The base of a bench-top robot arm is held by four M8 bolts on a 264 mm circle, can be pinned by two 6 mm dowels on the same circle, and carries the arm on a vertical axis; heights count from its underside. A bearing's 180 mm outer ring sits from 103 to 116 mm under a clamp ring with twelve M8 on 206 mm and a 222 mm skirt down to 102.5 mm; a 104.02 mm pedestal stands at 94 mm on six M5 on 95 mm, with a 58 mm motor hanging through it to 21 mm; a circuit board hangs from 83 mm on four M3 standoffs, 28 × 58 mm apart and 66 mm off the axis; two M20 × 1.5 sockets sit one above the other at 30 and 62 mm; a sensor's cable passes up beside the pedestal in a grommet for a 6 mm hole and a 13 mm wall, 41 mm from the axis toward the front and 41 mm toward the sockets; and hands must get in from front and rear, behind covers curved to 240 mm, each on five M3 at 17 mm and five at 75 mm, 23° apart. It takes 250 Nm of tilt and 115 Nm of torque in a dry workshop, and 12 are needed a year.

The base is a drum with a web across it: the drum takes the tilt, the web the motor. Turned from solid it would start as a 20 kg disc, so it is sand cast in A356 on a core, which suits 12 a year.

The hollow opens downward with 1.5° of draft, so the wall grows from 6 mm at the foot to about 8 mm near the top. The 5 mm web thickens to bosses that end at 83 mm, which gives the M5 threads 11 mm and the board a level seat.

Foot, drum and bearing seat are turned. The seat is 179.98 mm for a press fit and ends at 115.85 mm, so the bearing stands 0.15 mm proud and the clamp ring bears on it. Two windows, 150 × 46 mm, let hands in.

The 285 mm foot spreads the tilt: the most loaded bolt sees about 0.6 kN.

CAD program (CadQuery, mm):

```python
"""Base."""

import math
import cadquery as cq

LEAD = 0.5  # lead-in chamfer of bores, spigots and shaft ends
WIDE_PLAY = 0.1
UNDER = 0.02  # comes off the hole for a standard pin or a bearing that is pressed in
NIP = 0.15  # by which the waist bearing's rings stand proud of their seats, so that their clamps bear on them
PITCH = {2.5: 0.45, 3: 0.5, 4: 0.7, 5: 0.8, 6: 1, 8: 1.25}
CLEARANCE = {2.5: 2.9, 3: 3.4, 4: 4.5, 5: 5.5, 6: 6.6, 8: 9}
DRILL_POINT = 140
LOCATING_DEPTH = 2  # of the recess in the web in which the pedestal stands
FOOT_D = 285
FOOT_T = 8
FOOT_CIRCLE = 264
BASE_D, BASE_H, BASE_WALL = 240, 102, 6
WEB_TOP, WEB_T, WEB_HOLE, WEB_BOSS = 96, 5, 84, 83  # the web that carries the waist drive
WEB_LEAD = (41, 41)  # where the waist's home lead passes it
PLATE_Z = (12, 80)
PLATE_PITCH = 23
PLATE_EDGE = 5
WINDOW_W, WINDOW_Z = 150, (23, 69)  # behind each plate
SOCKET_Z, SOCKET_FACE, SOCKET_THREAD = (30, 62), 119, 20
RING_T = 6
RING_TOP = 122
RING_CIRCLE = 206
RING_SEAT = 222
WAIST_BEARING = (150, 180, 13)  # crossed roller RB15013
PEDESTAL_D = 104
PEDESTAL_CIRCLE = 95
BEARING_TOP = RING_TOP - RING_T
BASE_TOP = BEARING_TOP - NIP
BEARING_BOTTOM = BEARING_TOP - WAIST_BEARING[2]
PEDESTAL_BOTTOM = WEB_TOP - LOCATING_DEPTH
BASE_BOARD_X = 66
JUNCTION_PITCH = (28, 58)
LEAD_BUSH = 6


def polar(radius, angle):
    return radius * math.cos(math.radians(angle)), radius * math.sin(math.radians(angle))


def belt(*circles):
    """An outline of tangents and arcs round circles (x, y, r), anticlockwise; a negative r is an inside corner, and 0 a sharp one."""
    following = circles[1:] + circles[:1]
    ways = [math.atan2(b[1] - a[1], b[0] - a[0]) - math.asin((b[2] - a[2]) / math.dist(a[:2], b[:2])) for a, b in zip(circles, following)]
    touch = lambda c, way: (c[0] + c[2] * math.sin(way), c[1] - c[2] * math.cos(way))
    outline = cq.Workplane("XZ").moveTo(*touch(circles[0], ways[-1]))
    for circle, after, come, go in zip(circles, following, ways[-1:] + ways, ways):
        if circle[2]:
            turn = (go - come) % math.tau if circle[2] > 0 else -((come - go) % math.tau)
            outline = outline.threePointArc(touch(circle, come + turn / 2), touch(circle, go))
        outline = outline.lineTo(*touch(after, go))
    return outline.close()


def tapped(screw, depth):
    """The cutter of a blind tapped hole, from z = 0 down."""
    pilot = math.ceil(round(screw - PITCH[screw], 2) * 10) / 10
    drilled = depth + 3 * PITCH[screw]
    point = pilot / 2 / math.tan(math.radians(DRILL_POINT / 2))
    return (
        cq.Workplane("XZ")
        .polyline([(0, 0), (0, -drilled - point), (pilot / 2, -drilled), (pilot / 2, -depth), (screw / 2, -depth), (screw / 2, 0)])
        .close()
        .revolve(360, (0, 0, 0), (0, 1, 0))
    )


def on_top(z):
    return cq.Workplane("XY", origin=(0, 0, z))


def bolt_circle(diameter, count, start=0):
    return [polar(diameter / 2, start + 360 * k / count) for k in range(count)]


JUNCTION_BOLTS = [(x * JUNCTION_PITCH[0] / 2, y * JUNCTION_PITCH[1] / 2) for x in (-1, 1) for y in (-1, 1)]
PEDESTAL_BOLTS = bolt_circle(PEDESTAL_CIRCLE, 6, 30)
RING_BOLTS = bolt_circle(RING_CIRCLE, 12)
BASE_BOARD_BOLTS = [(BASE_BOARD_X + x, y) for x, y in JUNCTION_BOLTS]
PLATE_ANGLES = [PLATE_PITCH * k for k in range(-2, 3)]
PLATE_ROWS = (PLATE_Z[0] + PLATE_EDGE, PLATE_Z[1] - PLATE_EDGE)


def base_outside():
    """The turned section, with its lead-ins."""
    spigot = RING_SEAT / 2 - WIDE_PLAY
    seat = (WAIST_BEARING[1] - UNDER) / 2
    shoulder = (WAIST_BEARING[1] - 8) / 2
    return (
        cq.Workplane("XZ")
        .moveTo(WEB_HOLE / 2, 0)
        .lineTo(FOOT_D / 2 - LEAD, 0)
        .lineTo(FOOT_D / 2, LEAD)
        .lineTo(FOOT_D / 2, FOOT_T - 3)
        .tangentArcPoint((-3, 3))
        .lineTo(BASE_D / 2, FOOT_T)
        .lineTo(BASE_D / 2, BASE_H - 2)
        .tangentArcPoint((-2, 2))
        .lineTo(spigot, BASE_H)
        .lineTo(spigot, BASE_TOP - LEAD)
        .lineTo(spigot - LEAD, BASE_TOP)
        .lineTo(seat + LEAD, BASE_TOP)
        .lineTo(seat, BASE_TOP - LEAD)
        .lineTo(seat, BEARING_BOTTOM)
        .lineTo(shoulder + LEAD, BEARING_BOTTOM)
        .lineTo(shoulder, BEARING_BOTTOM - LEAD)
        .lineTo(shoulder, WEB_TOP)
        .lineTo(PEDESTAL_D / 2 + LEAD, WEB_TOP)
        .lineTo(PEDESTAL_D / 2, WEB_TOP - LEAD)
        .lineTo(PEDESTAL_D / 2, PEDESTAL_BOTTOM)
        .lineTo(WEB_HOLE / 2 + LEAD, PEDESTAL_BOTTOM)
        .lineTo(WEB_HOLE / 2, PEDESTAL_BOTTOM - LEAD)
        .close()
        .revolve(360, (0, 0, 0), (0, 1, 0))
    )


def base_room():
    """The cast hollow, with 1.5 degrees of draft."""
    wall, roof, low, ring = BASE_D / 2 - BASE_WALL, WEB_TOP - WEB_T, WEB_BOSS, PEDESTAL_D / 2 + 2
    lean = math.tan(math.radians(1.5))
    room = belt(
        (0, -10, 0), (wall + 10 * lean, -10, 0), (wall - (roof - 6) * lean - 6, roof - 6, 6), (ring + 4.2, roof - 4, 4), (ring, low, 0), (0, low, 0)
    ).revolve(360, (0, 0, 0), (0, 1, 0))
    boss = belt(
        (0, low, 0), (5.5, low, 0), (8.7, roof - 3, -3), (9, roof, 0), (9, roof + 1, 0), (0, roof + 1, 0)
    ).revolve(360, (0, 0, 0), (0, 1, 0))
    for x, y in [*BASE_BOARD_BOLTS, WEB_LEAD]:
        room = room.cut(boss.translate((x, y, 0)))
    return room


def base_window():
    return (
        cq.Workplane("XY", origin=(0, 0, sum(WINDOW_Z) / 2))
        .box(2 * BASE_D, WINDOW_W, WINDOW_Z[1] - WINDOW_Z[0])
        .edges("|X")
        .fillet(9)
    )


base = base_outside().cut(base_room()).cut(base_window())

# sockets, each on a milled spot
socket_face = cq.Workplane("XZ", origin=(0, SOCKET_FACE, 0)).pushPoints([(0, z) for z in SOCKET_Z])
base = base.cut(socket_face.circle(28 / 2).extrude(-2))
socket_face = cq.Workplane("XZ", origin=(0, SOCKET_FACE, 0)).pushPoints([(0, z) for z in SOCKET_Z])
base = base.cut(socket_face.circle(SOCKET_THREAD / 2).extrude(BASE_WALL + 3))

# foot screws and dowels, pedestal screws, home lead
base = (
    base.copyWorkplane(on_top(FOOT_T))
    .pushPoints(bolt_circle(FOOT_CIRCLE, 4, 45))
    .hole(CLEARANCE[8])
    .copyWorkplane(on_top(FOOT_T))
    .pushPoints(bolt_circle(FOOT_CIRCLE, 2, 10))
    .cskHole(6, 6 + 2 * LEAD, 90)
    .copyWorkplane(on_top(PEDESTAL_BOTTOM))
    .pushPoints(PEDESTAL_BOLTS)
    .hole(5)
    .copyWorkplane(on_top(WEB_TOP))
    .pushPoints([WEB_LEAD])
    .hole(LEAD_BUSH)
)

# ring screws
ring_hole = tapped(8, 16)
for x, y in RING_BOLTS:
    base = base.cut(ring_hole.translate((x, y, BASE_TOP)))

# board screws, from underneath
board_hole = tapped(3, 7.5).rotate((0, 0, 0), (1, 0, 0), 180)
for x, y in BASE_BOARD_BOLTS:
    base = base.cut(board_hole.translate((x, y, WEB_BOSS)))

# plate screws, in line through both sides
plate_holes = cq.Workplane("YZ").pushPoints([(0, z) for z in PLATE_ROWS]).circle(3 / 2).extrude(BASE_D, both=True)
for angle in PLATE_ANGLES:
    base = base.cut(plate_holes.rotate((0, 0, 0), (0, 0, 1), angle))

result = base
```
